A hollow reducer drives a robot joint or a work spindle. This part leads cables or a live copper rod through its oil-filled middle, and centres the next piece on the output. Depths run inward from the output face.

- Output carrier: bore 49.00 mm from 0 to 28 deep, with a 55 mm counterbore 3 deep. The part turns with it and must stay put.
- Next piece: 54 mm bore, to be centred outside the face. Up to 9 mm of room there.
- Fast input shaft: 50 mm bore, 56 to 98 deep. No contact.
- Lip seal for a 48 mm shaft, 112 to 120 deep, up to 30 rpm.
- On the work spindle, a live brush holder behind the seal: a 52 mm recess, 122 to 128 deep. No contact.
- Inside: a 36 mm cable bundle, or a 30 mm rod with at least 5 mm of air all round.
- 450 a year.

Three diameters have to run true to each other: the spigot, the seat in the carrier and the seal land. I turn the tube from C45 and grind all three in one holding. Plain C45 has about 200 HB, and the seal's lip would wear a groove in it. So the land is induction hardened to at least 45 HRC, from 110 to 122 mm deep, before it is ground. The hard layer is at least 0.3 mm thick after grinding.

The head is 53.96 mm, a sliding fit in the next piece. It stands 8 mm out and 3 mm into the counterbore, where its shoulder sets the depth. The seat is 49.03 mm, so it presses into the carrier with 0.03 mm of grip.

From 28 mm on, the tube is 48 mm. That suits the seal, clears the input shaft by 1 mm, and lets the land pass the carrier's bore with 0.5 mm a side, unscratched. It ends 126 mm deep, in a cone that opens the seal's lip. A 48 mm seal wants 44.5 mm or less at the tip: at 46 mm, 1.5 mm too thick, the lip can catch and fold. So the cone starts 122 mm deep, 2 mm past the seal, and narrows to 44.5 mm.

The 42 mm bore leaves 6 mm round the rod and a 3 mm wall at the land. At the tip, inside the cone and the bore's chamfer, a rim 0.75 mm wide is left.

The model, in build123d:

```python
"""Main cable tube."""

import math
from collections import namedtuple
from build123d import *

Facing = namedtuple("Facing", "face outline high band", defaults=(6, 0))
Pocket = namedtuple("Pocket", "face outline depth cored fit mouth", defaults=(0, False, 0))  # a seal's seat opens to its mouth in a cone
FineThread = namedtuple("FineThread", "face spots d pitch depth")  # tapped in milled bores
Spigot = namedtuple("Spigot", "face outline high band")  # a band milled down to the face, all round a disc that is left standing
Turned = namedtuple("Turned", "outside inside grooves", defaults=((), ()))
DRILL_POINT = 140
LEAD_IN = 0.4
SEAL_LEAD_IN = 30  # degrees
PRESS = 0.03
SLIP = 0.04


def polar(radius, angle, centre=(0, 0)):
    return (centre[0] + radius * math.cos(math.radians(angle)), centre[1] + radius * math.sin(math.radians(angle)))


def stepped(start, *lands, bore=False, edge=0.5):
    """The profile (diameter, z) of lands (diameter, z of its end), with a chamfer on each corner that stands out."""
    way, points = (-1 if bore else 1), []
    for k, (d, end) in enumerate(lands):
        first, last = (edge if j in (-1, len(lands)) else min(edge, way * (d - lands[j][0]) / 2) for j in (k - 1, k + 1))
        points += [(d - 2 * way * first, start), (d, start + first)] if first > 0 else [(d, start)]
        points += [(d, end - last), (d - 2 * way * last, end)] if last > 0 else [(d, end)]
        start = end
    return [p for k, p in enumerate(points) if k == 0 or math.dist(p, points[k - 1]) > 1e-6]


def tip_diameter(gear):
    return gear.module * (gear.teeth + 2)


def bearing_to(a, b):
    return math.degrees(math.atan2(b[1] - a[1], b[0] - a[0]))


Reducer = namedtuple("Reducer", "hub spigot pilot od bore case rim discs cranks planet wheel_z wheel_bore case_screws hub_screws wheel_screws")
MAIN_REDUCER = Reducer(150, 54, 200, 250, 48, (14, 72), (48, 68), (28, 54), 56, 48, 88, 62, (12, 228, 8), (10, 96, 10), (6, 78, 5))
TUBE_SPIGOT, TUBE_STEP = 8, 1
CONE_DROP, CONE_L = 3.5, 4  # the cone at the tube's end, off the diameter and along it; it opens the lip of a 48 mm seal


def cable_tube_blank(reducer, length, bore):
    """Its head centres the next link. Its seat is pressed into the carrier; the thinner seal land passes through untouched."""
    lands = stepped(-TUBE_SPIGOT, (reducer.spigot - SLIP, 3), (reducer.bore + TUBE_STEP + PRESS, reducer.discs[0]), (reducer.bore, length - CONE_L))
    return Turned([*lands[:-2], (reducer.bore, length - CONE_L), (reducer.bore - CONE_DROP, length)], stepped(-TUBE_SPIGOT, (bore, length), bore=True))


MAIN_TUBE = cable_tube_blank(MAIN_REDUCER, 126, 42)  # induction hardened to at least 45 HRC from z = 110 to 122, then ground


def band(face, outline, lift=0):
    """The closed wire of an outline on a face."""
    if len(outline) == 1:
        return Wire.make_circle(outline[0][2], Plane(face._replace(out=1).seat(outline[0], lift * face.out)))
    normals = [bearing_to(a, b) - math.degrees(math.acos((a[2] - b[2]) / math.dist(a[:2], b[:2]))) for a, b in zip(outline, outline[1:] + outline[:1])]
    edges = []
    for k, corner in enumerate(outline):
        after, start = outline[(k + 1) % len(outline)], normals[k - 1]
        arc = [face.point(polar(corner[2], start + (normals[k] - start) % 360 * share, corner), lift) for share in (0, 0.5, 1)]
        edges += [Edge.make_three_point_arc(*arc), Edge.make_line(arc[2], face.point(polar(after[2], normals[k], after), lift))]
    return Wire(edges)


def section_edges(points):
    """Edges in the XZ plane through (diameter, z); a third number rounds that corner."""
    corners = [Vector(p[0] / 2, 0, p[1]) for p in points]
    edges, here = [], corners[0]
    for k, corner in enumerate(corners[1:], 1):
        if len(points[k]) == 3:
            back, on = (corners[k - 1] - corner).normalized(), (corners[k + 1] - corner).normalized()
            half, radius = math.radians(back.get_angle(on) / 2), points[k][2]
            first, last = corner + back * (radius / math.tan(half)), corner + on * (radius / math.tan(half))
            edges += [Edge.make_line(here, first), Edge.make_three_point_arc(first, corner + (back + on).normalized() * (radius / math.sin(half) - radius), last)]
            here = last
        else:
            edges.append(Edge.make_line(here, corner))
            here = corner
    return edges


def spun(points):
    """A closed profile (diameter, z), revolved about z."""
    return Solid.revolve(Face(Wire(section_edges([*points, points[0]]))), 360, Axis.Z)


def tube(bore, od, z0, z1):
    return spun([(bore, z0), (od, z0), (od, z1), (bore, z1)])


def turn(blank):
    """Revolves a turned piece in the part being built, and cuts its grooves."""
    z0, z1, inside = blank.outside[0][1], blank.outside[-1][1], list(blank.inside)
    back = [(0, z1)] * (not inside or inside[-1][1] < z1) + inside[::-1] + [(0, z0)] * (not inside or inside[0][1] > z0)
    revolve(Face(Wire(section_edges([*blank.outside, *back, blank.outside[0]]))), Axis.Z)
    for root, start, end in blank.grooves:
        add(tube(root, root + 12, start, end), mode=Mode.SUBTRACT)


def hole_tool(holes):
    """What drill, tap, reamer, countersink and counterbore take away at one spot."""
    d, deep = (holes.d - 0.2, holes.depth + 1) if holes.ream else (holes.d, holes.depth)
    points = [(0, -deep - d / 2 / math.tan(math.radians((holes.point or DRILL_POINT) / 2))), (d, -deep)]
    if holes.tap or holes.ream:
        reach = min(holes.thread or holes.depth, deep - 0.1)
        points += [(d, -reach), (holes.tap or holes.d, -reach)]
    mouth = points[-1][0]
    if holes.sink:
        points += [(mouth, (mouth - holes.sink) / 2), (holes.sink + 2, 1)]
    elif holes.cbore:
        points += [(mouth, 0), (holes.cbore, 0), (holes.cbore, holes.above)]
    else:
        points += [(mouth, 1)]
    return spun([*dict.fromkeys(points), (0, points[-1][1])])


def machine(cuts):
    """Cuts faces, pockets and holes in the part being built."""
    for cut in cuts:
        if isinstance(cut, Facing):
            extrude(Face(band(cut.face, cut.outline)), cut.high, cut.face.way, mode=Mode.SUBTRACT, clean=False)
        elif isinstance(cut, Spigot):
            d = 2 * cut.outline[0][2]
            add(cut.face.seat(cut.outline[0]) * tube(d, d + 2 * cut.band, 0, cut.high), mode=Mode.SUBTRACT, clean=False)
        elif isinstance(cut, Pocket) and cut.fit:
            d = 2 * cut.outline[0][2]
            lead_in = [(d, (d - cut.mouth) / 2 / math.tan(math.radians(SEAL_LEAD_IN))), (cut.mouth, 0), (cut.mouth, 1)] if cut.mouth else [(d, -LEAD_IN), (d + 2 * LEAD_IN + 2, 1)]
            seat = spun([(0, -cut.depth), (d, -cut.depth), *lead_in, (0, 1)])
            add(cut.face.seat(cut.outline[0]) * seat, mode=Mode.SUBTRACT, clean=False)
        elif isinstance(cut, Pocket):
            extrude(Face(band(cut.face, cut.outline, 1)), cut.depth + 1, -cut.face.way, mode=Mode.SUBTRACT, clean=False)
        else:
            with Locations(*[cut.face.seat(spot) for spot in cut.spots]):
                add(tube(0, cut.d, -cut.depth, 1) if isinstance(cut, FineThread) else hole_tool(cut), mode=Mode.SUBTRACT, clean=False)


def flank(module, teeth, backlash):
    """Points (radius, half the tooth's angle in degrees) from root to tip, as a hob of 20 degrees leaves them."""
    pitch, pressure, corner = module * teeth / 2, math.radians(20), 0.3 * module
    base, thick = pitch * math.cos(pressure), math.pi * module / 4 - backlash / 2
    sunk = 1.25 * module - corner
    across = thick + sunk * math.tan(pressure) + corner / math.cos(pressure)
    points = []
    for lean in map(math.radians, (0, 40, 58, 70)):
        x, y = sunk * math.tan(lean) + corner * math.sin(lean), pitch - sunk - corner * math.cos(lean)
        points.append((math.hypot(x, y), (across + sunk * math.tan(lean)) / pitch - math.atan2(x, y)))
    low = max(points[-1][0], base)
    for share in (0.15, 0.4, 0.7, 1):
        radius = low + share * (pitch + 1.05 * module - low)
        angle = math.acos(base / radius)
        points.append((radius, thick / pitch + math.tan(pressure) - pressure - math.tan(angle) + angle))
    return [(radius, math.degrees(angle)) for radius, angle in points]


def hob(gear):
    """Cuts the tooth gaps in the part being built; one tooth points along x."""
    half = 180 / gear.teeth
    sides = [[Vector(*polar(r, half + way * (half - a)), gear.z0) for r, a in flank(gear.module, gear.teeth, gear.thinned * gear.module)] for way in (-1, 1)]
    beyond = Vector(*polar(tip_diameter(gear) / 2 + gear.module, half), gear.z0)
    gap = Face(Wire([Edge.make_spline(sides[0]), Edge.make_line(sides[0][-1], beyond), Edge.make_line(beyond, sides[1][-1]), Edge.make_spline(sides[1]), Edge.make_line(sides[1][0], sides[0][0])]))
    with PolarLocations(0, gear.teeth):
        add(Solid.extrude(gap, (0, 0, gear.z1 - gear.z0)), mode=Mode.SUBTRACT, clean=False)


def broach(keyway, length):
    Box(keyway.reach, keyway.width, length, align=(Align.MIN, Align.CENTER, Align.MIN), mode=Mode.SUBTRACT)


blank = MAIN_TUBE
cuts = ()
gear = None
keyway = None

with BuildPart() as piece:
    turn(blank)
    machine(cuts)
    if keyway:
        broach(keyway, blank.outside[-1][1])
    if gear:
        hob(gear)

result = piece.part
```
